This shaft carries the rotor and fan of a 186 W motor and drives a pulley or coupling. Stations in mm run rearward from the shoulder behind the output end.

- Output: 11 j6, from −23 to 0, with a 4 × 4 × 16 key, 12.5 over the key, and an M4 thread in the end.
- Ball bearings: 15 bore, 11 wide, at 11 to 22 and 132.1 to 143.1, each stopped on the rotor's side.
- Lip seals for a 15 shaft: at 3 to 8 and 147 to 152.
- Rotor core: bore 19.5 H7, from 52 to 112. Its radial gap to the stator is 0.25.
- Fan: 12 bore with a flat 5 from the axis, from 156 to 172, kept on by a 12 × 1 circlip.
- Belt pull: 300 N at −11.5.
- Peak torque: 2.7 N·m, at up to 1,800 rpm.
- Quantity: 20,000 a year.

Belt pull and a small air gap govern this shaft. It is C45 bar, turned, milled for keyway and fan flat, then ground between centres so that its seats run true to each other.

The diameters rise from both ends to the rotor seat, so rotor, bearings and fan needn't pass a seat larger than their own. The 19 mm body gives each 15 mm bearing seat a 2 mm shoulder. The same ground 15 mm surface carries the seal lip.

Where the 11 mm end meets its shoulder, bending is 300 × 11.5 / 131 = 26 MPa, which is low for C45. Between bearings 121 mm apart, the 19 mm body bends 8,400 × 121² / (16 × 206,000 × 6,400) = 0.006 mm, little against a 0.25 mm gap.

The rotor seat is 0.007 to 0.041 mm tight. Holding 2.7 N·m takes only 2,700 / (π/2 × 19.5² × 60 × 0.12) = 0.6 MPa, so the rotor needs no key. The output keyway is 2.5 mm deep, which sets 12.5 mm over the key.

CAD program (FreeCAD, mm):

```python
"""Shaft."""

import FreeCAD as App
import Part
from FreeCAD import Vector
import math

NOSE_D, NOSE_L, NOSE_TAP, NOSE_CENTRE = 11, 23, 10, 6  # IEC 60072 shaft end, centred, and tapped M4 to the depth of DIN 332
KEY_W, KEY_L, KEYWAY_W, KEY_DEPTH, KEY_X = 4, 16, 3.98, 2.5, -11  # ISO 773 keyway, P9
TAP_DRILL = {3: 2.5, 4: 3.3, 5: 4.2}
TAP_RUNOUT = 1.5
HOUSING_X = 25
HOUSING_L = 105
BEARING_BORE = 15
BEARING_W = 11
SEAT_FLOOR = 14
WASHER_GAP = 0.9
REAR_X = HOUSING_X + HOUSING_L
CORE_X = 52
CORE_L = 60
ROTOR_BORE = 19.5
JOURNAL_D, BODY_D, ROTOR_SEAT_D = BEARING_BORE + 0.005, 19, ROTOR_BORE + 0.03  # journals k5, rotor seat r6 in H7
FRONT_SHOULDER_X = HOUSING_X - SEAT_FLOOR + BEARING_W
REAR_SHOULDER_X = REAR_X + SEAT_FLOOR - WASHER_GAP - BEARING_W
FAN_X, TAIL_X, TAIL_D, TAIL_FLAT, TAIL_CENTRE = 156, 176, 12, 5, 4
FAN_HUB_L = 16
CLIP_X, CLIP_GROOVE_D, CLIP_GROOVE_W = FAN_X + FAN_HUB_L, 11.5, 1.1  # DIN 471


def turned(*profile):
    """A solid of revolution about z from (r, z) corners."""
    points = [Vector(r, 0, z) for r, z in profile]
    face = Part.Face(Part.makePolygon(points + points[:1]))
    return face.revolve(Vector(0, 0, 0), Vector(0, 0, 1), 360)


def tapped(size, depth):
    """The room of a blind tapped hole that goes down from z = 0."""
    r, floor = TAP_DRILL[size] / 2, depth + TAP_RUNOUT
    return turned((0, 0), (size / 2, 0), (size / 2, -depth), (r, -depth), (r, -floor), (0, -floor - 0.6 * r))


SHAFT_FRONT = [(NOSE_D - 1, -NOSE_L), (NOSE_D, 0.5 - NOSE_L), (NOSE_D, 0), (JOURNAL_D - 1, 0), (JOURNAL_D, 1),
               (JOURNAL_D, FRONT_SHOULDER_X), (BODY_D, FRONT_SHOULDER_X), (BODY_D, CORE_X - 2), (ROTOR_SEAT_D, CORE_X)]
SHAFT_REAR = [(TAIL_D - 1.2, TAIL_X), (TAIL_D, TAIL_X - 1), (TAIL_D, FAN_X), (JOURNAL_D - 1, FAN_X), (JOURNAL_D, FAN_X - 1),
              (JOURNAL_D, REAR_SHOULDER_X), (BODY_D, REAR_SHOULDER_X), (BODY_D, CORE_X + CORE_L + 2), (ROTOR_SEAT_D, CORE_X + CORE_L)]


def ring(bore, outside, height):
    return turned((bore / 2, 0), (outside / 2, 0), (outside / 2, height), (bore / 2, height))


def keyway():
    """The room of the round-ended keyway, from its floor outwards along y."""
    r, y = KEYWAY_W / 2, NOSE_D / 2 - KEY_DEPTH
    low, high = KEY_X - KEY_L / 2 + r, KEY_X + KEY_L / 2 - r
    a, b, c, d = Vector(-r, y, low), Vector(-r, y, high), Vector(r, y, high), Vector(r, y, low)
    outline = Part.Wire([
        Part.LineSegment(a, b).toShape(),
        Part.Arc(b, Vector(0, y, high + r), c).toShape(),
        Part.LineSegment(c, d).toShape(),
        Part.Arc(d, Vector(0, y, low - r), a).toShape(),
    ])
    return Part.Face(outline).extrude(Vector(0, KEY_W, 0))


shaft = turned((0, -NOSE_L), *[(d / 2, x) for d, x in SHAFT_FRONT + SHAFT_REAR[::-1]], (0, TAIL_X))
shaft = shaft.cut(ring(CLIP_GROOVE_D, TAIL_D + 1, CLIP_GROOVE_W).translated(Vector(0, 0, CLIP_X)))
shaft = shaft.cut(keyway())
shaft = shaft.cut(Part.makeBox(TAIL_D, TAIL_D, TAIL_X - FAN_X, Vector(-TAIL_D / 2, TAIL_FLAT, FAN_X)))

nose_tap = tapped(4, NOSE_TAP)
nose_tap.Placement = App.Placement(Vector(0, 0, -NOSE_L), App.Rotation(Vector(1, 0, 0), 180))
shaft = shaft.cut(nose_tap)

for x, way, d in ((-NOSE_L, 1, NOSE_CENTRE), (TAIL_X, -1, TAIL_CENTRE)):  # 60 degree centres
    shaft = shaft.cut(turned((0, x), (d / 2, x), (0, x + way * d * math.cos(math.radians(30)))))

result = shaft.removeSplitter()
Part.show(result)
```
